This body turns on a robot's base and carries its shoulder. Datum: J1 axis and the base's mounting face, z up, arm facing −y.

- J1 reducer, from below: seat z 155, spigot 199, twelve M10 on 228. Above it the centre gear, 161 mm across, z 195 to 213, meshes with the J1 motor's pinion; then come a bearing 100 x 10 from z 219 and a shaft seal 85 x 8.
- J1 motor, from above: axis 105 out at −55°, face z 240, pilot 110, four M8 on 145.
- J2 axis along x at y −150, z 525. Reducer seat x −108, spigot 156, twelve M8 on 173. Motor face x −50, same pattern as J1's.
- Cable loop round J2: radii 97 to 121, x −62 to −128. The next link turns at x −130.
- J2 stop pin, 32 mm, 50 deep from x −128, at y −72, z 390.
- A fixed tongue at the front (−y), 28 mm wide, top at z 172, radius 190, must stop J1 just past 170° either way.
- Cable bracket: two M5, x ±12, y 81, z 228.

Peaks: 1,650 N m on J1, 2,500 on J2. 200 a year.

Two large seats at right angles, two motor faces and a cable way between them call for one hollow casting. At 200 a year that means sand. I choose ductile iron: stiff, and tough enough for the stop lug to take a blow.

A round skirt, 456 mm across, covers the J1 reducer and motor pad. A 9 mm walled neck rises from it to a shoulder drum of about 264 mm, which leaves some 11 mm outside the cable chamber. The neck is scooped open on the +x side to make room for the J2 motor.

It is cast on its side round a core, with 1.5° of draft and 3 mm of stock on the seats, which are then milled from four sides. The cable chamber is milled all over, so that the loop rolls on smooth walls.

Three faces would lie along the pull without draft, and tear the sand: the skirt's underside, 228 mm deep from the parting, the J1 seat's raw face below it, 127 mm deep, and the neck's low back, some 150 mm deep. Draft would tilt the underside by 6 mm, so I give it and the seat's face to a ring core and they stay flat. The back falls by at least 1.5° to both sides, 4 to 6 mm over that depth, and the main core follows it to keep the wall.

The stop lug, 30 mm wide, hangs from the back of the skirt to z 156 and overlaps the tongue by 16 mm. The J2 pin's socket is cast hollow, so its boss is no heavy lump that shrinks.

The model, in CadQuery:

```python
"""Turret."""

import math
import cadquery as cq

J2_OUT, J2_UP = 150, 525  # shoulder axis from J1 and from the mounting face
DRAFT, STOCK = 1.5, 3  # of the sand castings: degrees, and machining stock
LEAD = 0.5  # lead-in chamfer of seats, spigots and shaft ends
RING_LEAD = (2 * math.tan(math.radians(30)), 2)  # radial depth and length of the cone that eases an O-ring into its bore
TIGHT = 0.02  # interference of pressed bearing rings and dowels
PITCH = {3: 0.5, 4: 0.7, 5: 0.8, 6: 1, 8: 1.25, 10: 1.5, 12: 1.75, 16: 2, 15: 1, 9.73: 0.907}  # ISO 261, coarse; M15 x 1 of a lock nut; G1/8 to ISO 228


class Cut:
    def __init__(self, kind, way, level, points, d, depth, cored=0, lead=None):
        self.kind, self.way, self.level, self.points = kind, way, level, points
        self.d, self.depth, self.cored, self.lead = d, depth, cored, lead


def tapped(way, level, points, m, depth, through=False):
    return Cut("tap through" if through else "tap", way, level, points, m, depth)


def drilled(way, level, points, d, depth):
    return Cut("hole", way, level, points, d, depth)


def reamed(way, level, points, d, depth):
    return Cut("ream", way, level, points, d, depth)


def gauge_hole(way, level, point, depth=6):
    """Each axis has two of these, one each side of its seam. A two-pin gauge enters both at the axis's zero, where the encoder is mastered"""
    return reamed(way, level, [point], 4, depth)


def grease_port(way, level, point, wall):
    """A G1/8 port for a flush plug; in a thick wall only the tap drill goes through."""
    if wall <= 12:
        return [tapped(way, level, [point], 9.73, wall, True)]
    return [Cut("pointed", way, level, [point], 8.8, wall), tapped(way, level, [point], 9.73, 11)]


def seat(way, level, centre, d, depth, cored=0, lead=(LEAD, LEAD)):
    """A fine bore (IT7) with a lead-in; cored is the hole that is there before."""
    return Cut("seat", way, level, [centre], d, depth, cored=cored, lead=lead)


def channel(way, level, centre, inner, outer, depth, lead=None):
    """A milled ring channel between two radii; lead chamfers its outer edge."""
    return Cut("channel", way, level, [centre], 2 * outer, depth, cored=2 * inner, lead=lead)


def recess(way, level, points, d, depth, cored=0):
    """A milled round recess."""
    return Cut("recess", way, level, points, d, depth, cored=cored)


def faced(way, level, points, d, stock=STOCK + 1, cored=0):
    """The stock over a face at that level, milled away."""
    return recess(way, level + (stock if way[0] == "+" else -stock), points, d, stock, cored)


def spot(axis, s, u=0, v=0):
    return {"X": (s, u, v), "Y": (u, s, v), "Z": (u, v, s)}[axis[-1]]


def ring(d, count, start=0, centre=(0, 0)):
    turns = [math.radians(start + 360 * k / count) for k in range(count)]
    return [(centre[0] + d / 2 * math.cos(t), centre[1] + d / 2 * math.sin(t)) for t in turns]


def polar(r, angle, centre=(0, 0)):
    return ring(2 * r, 1, angle, centre)[0]


def grid(us, vs):
    return [(u, v) for u in us for v in vs]


def outline(plane, points, blended=False):
    """A closed wire through (u, v) or (u, v, corner radius); blended corners are the cubic curves that lofts take."""
    corners, ends = [cq.Vector(p[0], p[1]) for p in points], []
    for k, p in enumerate(corners):
        a, b = (corners[k - 1] - p).normalized(), (corners[(k + 1) % len(corners)] - p).normalized()
        r, half = points[k][2] if len(points[k]) > 2 else 0, math.acos(max(-1, min(1, a.dot(b)))) / 2
        ends.append((p + a * (r / math.tan(half)), p + (a + b).normalized() * (r / math.sin(half) - r), p + b * (r / math.tan(half))) if r else (p,))
    path = cq.Workplane(plane).moveTo(ends[0][0].x, ends[0][0].y)
    for k, (corner, here) in enumerate(zip(corners, ends)):
        if k:
            path = path.lineTo(here[0].x, here[0].y)
        if len(here) > 1 and blended:
            path = path.bezier([here[0] + (corner - here[0]) * 0.55, here[2] + (corner - here[2]) * 0.55, here[2]], includeCurrent=True)
        elif len(here) > 1:
            path = path.threePointArc(here[1], here[2])
    return path.close()


def oblong(u0, u1, v0, v1, r=0):
    return [(u0, v0, r), (u1, v0, r), (u1, v1, r), (u0, v1, r)]


def revolved(points, axis="Z", centre=(0, 0), arc=(0, 360)):
    """Revolves (radius, place along the axis, corner radius) about an axis through centre."""
    way, out = cq.Vector(*spot(axis, 1)), cq.Vector(*spot(axis, 0, *polar(1, arc[0])))
    plane = cq.Plane(spot(axis, 0, *centre), out, out.cross(way))
    return outline(plane, points).revolve(arc[1] - arc[0], (0, 0), (0, 1))


def rod(d, axis, start, end, centre=(0, 0)):
    return cq.Workplane({"X": "YZ", "Z": "XY"}[axis], origin=spot(axis, start, *centre)).circle(d / 2).extrude(end - start)


def cut_away(c):
    r, wall = c.d / 2, [(c.d / 2, 0), (c.d / 2, -c.depth)]
    if c.kind == "tap":  # the tap drill goes three pitches deeper
        wall += [(r - PITCH[c.d] / 2, -c.depth), (r - PITCH[c.d] / 2, -c.depth - 3 * PITCH[c.d])]
    if c.kind == "pointed":
        wall += [(0.1, -c.depth - 0.6 * r)]
    if c.lead:
        wall[:1] = [(r + c.lead[0], 0), (r, -c.lead[1])]
    inner = c.cored / 2 if c.kind == "channel" else 0
    sign = 1 if c.way[0] == "+" else -1
    profile = [(u, c.level + sign * s) for u, s in [(inner, 0), *wall, (inner, wall[-1][1])]]
    return [revolved(profile, c.way, p).val() for p in c.points]


def machine(body, *cuts):
    """Cuts faces, then seats and channels, then holes into the body."""
    for kinds in (["recess"], ["seat", "channel"], ["hole", "pointed", "ream", "tap", "tap through"]):
        rooms = [room for c in cuts if c.kind in kinds for room in cut_away(c)]
        if rooms:
            body = body.cut(cq.Workplane().newObject(rooms))
    return body


def evenly(rows, step):
    """Rows at even steps, on curves that pass through the given ones and never overshoot them."""
    rates = [[(v - u) / (b[0] - a[0]) for u, v in zip(a, b)] for a, b in zip(rows, rows[1:])]
    slopes = [rates[0], *([2 * p * q / (p + q) if p * q > 0 else 0 for p, q in zip(a, b)] for a, b in zip(rates, rates[1:])), rates[-1]]
    count = round((rows[-1][0] - rows[0][0]) / step)
    for i in range(count + 1):
        s = rows[0][0] + i * (rows[-1][0] - rows[0][0]) / count
        k = max(n for n in range(len(rows) - 1) if rows[n][0] <= s)
        h = rows[k + 1][0] - rows[k][0]
        t = (s - rows[k][0]) / h
        yield [(1 + 2 * t) * (1 - t) ** 2 * a + t * (1 - t) ** 2 * h * p + t * t * (3 - 2 * t) * b + t * t * (t - 1) * h * q for a, b, p, q in zip(rows[k], rows[k + 1], slopes[k], slopes[k + 1])]


def cast_section(a0, a1, b0, b1, *r):
    """A section with draft both ways from the parting, b = 0."""
    lean = math.tan(math.radians(DRAFT))
    return [(a0 - lean * b0, b0, r[0]), (a1 + lean * b0, b0, r[1]), (a1, 0), (a1 - lean * b1, b1, r[2]), (a0 + lean * b1, b1, r[3]), (a0, 0)]


def lofted(rows, step=25):
    """A cast body through rows (z, y0, y1, x0, x1, four corner radii); x is the pull, with the parting at 0."""
    sections = [outline(cq.Plane((0, 0, z), (0, 1, 0), (0, 0, -1)), cast_section(*sizes), True).val() for z, *sizes in evenly(rows, step)]
    return cq.Workplane(obj=cq.Solid.makeLoft(sections))


def inset(rows, wall):
    """The rows of the room inside a wall."""
    inner = []
    for k, row in enumerate(rows):
        a, b = rows[max(k - 1, 0)], rows[min(k + 1, len(rows) - 1)]
        sides = [row[i] + wall * math.hypot(1, (b[i] - a[i]) / (b[0] - a[0])) * (1 if i % 2 else -1) for i in range(1, 5)]
        inner.append((row[0], *sides, *(max(r - wall, 5) for r in row[5:])))
    return inner


def drafted_block(y0, y1, z0, z1, x0, x1, r, edge):
    """A cast block that narrows toward +X, with round corners and a round outer edge."""
    block = outline(cq.Plane.named("YZ", (x0, 0, 0)), oblong(y0, y1, z0, z1, r)).extrude(x1 - x0, taper=DRAFT)
    return block.faces(">X").edges().fillet(edge)


class Motor:
    def __init__(self, pilot, pilot_h, circle):
        self.pilot, self.pilot_h, self.circle = pilot, pilot_h, circle


class Reducer:
    def __init__(self, circle, count, spigot, face):
        self.circle, self.count, self.spigot, self.face = circle, count, spigot, face


J1_MOTOR = Motor(110, 7, 145)
J2_MOTOR = J1_MOTOR
PILOT_SEAT = J1_MOTOR.pilot_h + 0.5
J1_REDUCER = Reducer(228, 12, 199, 35)
J2_REDUCER = Reducer(173, 12, 156, 57)
POST_D = 32
POST_IN = 50
POST_BOSS = 64
LOOP_STOCK, LOOP_EDGE = 2, (1, 1)  # the cable loops' ring chambers are milled all over, and chamfered at the seam
TIE_HOLE_D = 25


def post_socket(level, at):
    return [faced("-X", level, [at], POST_BOSS + 2), seat("-X", level, at, POST_D, POST_IN + 2)]


def tie_hole(r, floor, angle, centre=(0, 0)):
    """A plugged, radial hole in a drum: pliers reach the loop's cable tie through it"""
    hole = rod(TIE_HOLE_D, "Z", -r - 1, -r + 13, (floor - 16, 0))
    return hole.rotate((0, 0, 0), (1, 0, 0), angle + 90).translate((0, *centre))


DECK = 120  # seat of the J1 carrier
STOP_FACE = -180
STOP_T = 20
SKIRT_R, SKIRT_Z, TURRET_WALL = 228, 175, 9
J1_SEAT = DECK + J1_REDUCER.face
J1_PAD, J1_ANGLE = 240, -55  # face of the J1 motor, and where it stands round the axis
J1_MODULE, J1_TEETH = 1.5, (35, 105)
J1_MOTOR_AT = polar(J1_MODULE * sum(J1_TEETH) / 2, J1_ANGLE)
J1_MOTOR_SCREWS = ring(J1_MOTOR.circle, 4, J1_ANGLE + 45, J1_MOTOR_AT)
J2_AT = (-J2_OUT, J2_UP)
SHOULDER_R, SHOULDER_FACE, SHOULDER_RIM = 132, -50, -128
J2_SEAT = -108
LOOP2_IN = 97
LOOP2_OUT = 121
LOOP2_FROM = -62
LOOP2_R, LOOP2_TIE = (LOOP2_IN + LOOP2_OUT) / 2, 45
TURRET_CHAMBER = channel("-X", SHOULDER_RIM, J2_AT, LOOP2_IN, LOOP2_OUT, LOOP2_FROM - SHOULDER_RIM, LOOP_EDGE)
J2_POST = polar(156, -60, J2_AT)
SOCKET_R, SOCKET_FLOOR = POST_D / 2 - STOCK, SHOULDER_RIM + 40  # its socket is cast hollow, so that the boss freezes sound
TURRET_ROWS = [  # z, y front and back, x far and near, corner radii
    (205, -200, 200, -200, 196, 190, 190, 186, 182), (245, -192, 192, -184, 176, 172, 172, 156, 135), (300, -189, 182, -154, 166, 125, 135, 130, 112),
    (345, -192, 170, -130, 163, 75, 100, 110, 108), (385, -206, 160, -125, 161, 40, 70, 100, 112), (420, -232, 155, -124, 160, 22, 55, 100, 125),
    (470, -262, 150, -123, 160, 14, 50, 100, 140), (530, -275, 150, -122, 160, 12, 50, 100, 145)]
TURRET_SCOOP = [(SHOULDER_FACE + 6, 700), (SHOULDER_FACE + 6, 520, 20), (50, 382, 90), (260, 378), (260, 700)]  # x, z: the open side
TURRET_BACK = [(-40, 560), (25, 392, 50), (100, 380, 70), (145, 338, 40), (260, 325), (260, 560)]  # y, z: the low back at the parting, x = 0
TURRET_PANEL = (-150, 60, 256, 374, 60, 168)  # y, z and x of the flat panel on the near side
TURRET_LEDGE = (-180, -100, 250, 340, 40, 146)  # and of the step at its front corner
STOP_LUG = (0, STOP_T / 2 - STOP_FACE)  # cast under the back of the skirt
TURRET_CUTS = [
    faced("-Z", J1_SEAT, [(0, 0)], 270, cored=190), seat("-Z", J1_SEAT, (0, 0), J1_REDUCER.spigot, 32, 160, RING_LEAD),
    tapped("-Z", J1_SEAT, ring(J1_REDUCER.circle, J1_REDUCER.count, 15), 10, 17), seat("-Z", J1_PAD - 24, (0, 0), 100 - TIGHT, 13, 78),
    seat("-Z", J1_PAD - 11, (0, 0), 85, 11, 78), faced("+Z", J1_PAD, [J1_MOTOR_AT], 134, cored=90), faced("+Z", J1_PAD, J1_MOTOR_SCREWS, 20),
    seat("+Z", J1_PAD, J1_MOTOR_AT, J1_MOTOR.pilot, PILOT_SEAT, 90, RING_LEAD), tapped("+Z", J1_PAD, J1_MOTOR_SCREWS, 8, 15),
    faced("-X", SHOULDER_RIM, [J2_AT], 272, cored=232), faced("-X", J2_SEAT, [J2_AT], 204, cored=144), seat("-X", J2_SEAT, J2_AT, J2_REDUCER.spigot, 20, 144, RING_LEAD),
    tapped("-X", J2_SEAT, ring(J2_REDUCER.circle, J2_REDUCER.count, 15, J2_AT), 8, 17), *post_socket(SHOULDER_RIM, J2_POST),
    faced("+X", SHOULDER_FACE, [J2_AT], 172, cored=100), seat("+X", SHOULDER_FACE, J2_AT, J2_MOTOR.pilot, PILOT_SEAT, 100, RING_LEAD), tapped("+X", SHOULDER_FACE, ring(J2_MOTOR.circle, 4, 45, J2_AT), 8, 15)]
J1_NIPPLE = polar(72, 40)
TURRET_PORTS = [*grease_port("+Z", J1_PAD - 12, polar(72, 125), 12), *grease_port("+X", SHOULDER_FACE, polar(70.5, 270, J2_AT), 36)]  # old grease leaves J1 and J2 here
MAST_SCREWS = grid((-12, 12), [81])
TURRET_JIG_HOLES = [tapped("-X", LOOP2_FROM, [polar(LOOP2_R, LOOP2_TIE, J2_AT)], 4, 9), tapped("+Z", J1_PAD - 12, [J1_NIPPLE], 6, 12, True), tapped("+Z", J1_PAD - 12, MAST_SCREWS, 5, 6.5), *TURRET_PORTS,
                    gauge_hole("-X", -SKIRT_R, (0, SKIRT_Z + 11)), gauge_hole("-Y", -J2_OUT - SHOULDER_R, (SHOULDER_RIM + 8, J2_UP))]
TURRET_DRAINS = [drilled("-Z", SKIRT_Z, [polar(141, a) for a in (-98, -5, 20, 45, 70, 100)], 6, 11), drilled("+X", SHOULDER_FACE + STOCK, [polar(LOOP2_R, a, J2_AT) for a in (90, 200, 270)], 5, SHOULDER_FACE + STOCK - LOOP2_FROM + LOOP_STOCK)]


def above_back(start, end, down=0):
    """All above the neck's low back, from one x to another farther from the parting. The back falls that way by the draft, in y and in z; the core's face lies down under it"""
    lean = math.tan(math.radians(DRAFT))
    drop, fall = down + lean * abs(start), lean * abs(end - start)
    back = outline(cq.Plane.named("YZ", (start, 0, 0)), [(y - drop, z - drop, *r) for y, z, *r in TURRET_BACK]).val()
    return cq.Workplane(obj=cq.Solid.extrudeLinear(back, [], cq.Vector(end - start, -fall, -fall)))


def turret_skin():
    skin = lofted(TURRET_ROWS)
    for block, r, edge in ((TURRET_PANEL, 16, 6), (TURRET_LEDGE, 16, 10)):
        skin = skin.union(drafted_block(*block, r, edge))
    skin = skin.cut(outline(cq.Plane.named("XZ", (0, 320, 0)), TURRET_SCOOP).extrude(640))
    skin = skin.cut(above_back(0, -260).union(above_back(0, 260)))
    skin = skin.union(revolved([(0, J1_SEAT - STOCK), (127, J1_SEAT - STOCK), (128, SKIRT_Z, 4), (SKIRT_R, SKIRT_Z, 3), (SKIRT_R, 204, 8), (165, 246), (0, 246)]))  # skirt; a ring core shapes its flat underside
    skin = skin.union(cq.Workplane("XY", origin=(*STOP_LUG, J1_SEAT + 1)).rect(30, 32).extrude(SKIRT_Z - J1_SEAT).edges("|Z").fillet(4))
    skin = skin.union(revolved([(0, SHOULDER_RIM - STOCK), (SHOULDER_R - 1, SHOULDER_RIM - STOCK), (SHOULDER_R + 1, SHOULDER_FACE + STOCK, 10), (0, SHOULDER_FACE + STOCK)], "X", J2_AT))
    skin = skin.union(revolved([(0, SHOULDER_RIM - STOCK), (POST_BOSS / 2, SHOULDER_RIM - STOCK), (POST_BOSS / 2 + 1, -100), (0, -100)], "X", J2_POST))
    return skin.cut(revolved([(0, SHOULDER_RIM - STOCK), (SOCKET_R, SHOULDER_RIM - STOCK), (SOCKET_R - 1.5, SOCKET_FLOOR, 4), (0, SOCKET_FLOOR)], "X", J2_POST))


def turret_room():
    room = lofted(inset(TURRET_ROWS, TURRET_WALL))
    for block in (TURRET_PANEL, TURRET_LEDGE):
        room = room.union(drafted_block(*(v + (TURRET_WALL + 1) * (-1) ** k for k, v in enumerate(block)), 10, 5))
    room = room.union(revolved([(0, SKIRT_Z + 11), (SKIRT_R - 10, SKIRT_Z + 11, 4), (SKIRT_R - 10, 199, 4), (160, 238), (0, 238)]))
    room = room.cut(above_back(SHOULDER_FACE - 4, -260, 10))  # back wall of the neck
    room = room.cut(rod(2 * SHOULDER_R - 6, "X", -140, SHOULDER_FACE + 2, J2_AT))
    room = room.cut(revolved([(0, 170), (128, 170), (127, 198, 8), (96, 198, 6), (95, J1_PAD - 12, 8), (59, J1_PAD - 12, 4), (58, J1_PAD - 1), (0, J1_PAD - 1)]))  # J1 gear case
    room = room.cut(rod(166, "Z", 170, J1_PAD - 2, J1_MOTOR_AT))
    room = room.cut(rod(40, "Z", 170, J1_PAD, STOP_LUG))  # boss of the stop lug
    room = room.cut(rod(POST_BOSS, "X", -140, SHOULDER_RIM + POST_IN + 8, J2_POST))  # and of the J2 stop post
    for d, at in [(132, J1_MOTOR_AT), *[(19, p) for p in J1_MOTOR_SCREWS]]:  # raised pad of the J1 motor
        room = room.cut(rod(d, "Z", 230, J1_PAD + STOCK, at))
    room = room.union(revolved([(0, 135), (96, 135), (96, 184), (85, 184), (85, J1_PAD - 24, 3), (40, J1_PAD - 24), (40, 260), (0, 260)]))  # reducer and centre gear
    room = room.union(rod(96, "Z", 185, 260, J1_MOTOR_AT))
    inner, outer, floor = LOOP2_IN + LOOP_STOCK, LOOP2_OUT - LOOP_STOCK, LOOP2_FROM - LOOP_STOCK
    room = room.union(revolved([(0, -150), (outer, -150), (outer, floor, 3), (inner, floor, 3), (inner, J2_SEAT - STOCK), (75, J2_SEAT - STOCK), (75, -78, 6), (52, -70, 4), (52, -30), (0, -30)], "X", J2_AT))
    return room.union(revolved(oblong(LOOP2_IN + 1, LOOP2_OUT - 1, -70, -35), "X", J2_AT, arc=(-22, 37)))  # the harness enters the ring chamber


turret = turret_skin().cut(turret_room())
turret = machine(turret, *TURRET_CUTS, TURRET_CHAMBER, *TURRET_JIG_HOLES, *TURRET_DRAINS)
turret = turret.cut(tie_hole(SHOULDER_R, LOOP2_FROM, LOOP2_TIE, J2_AT))

result = turret
```
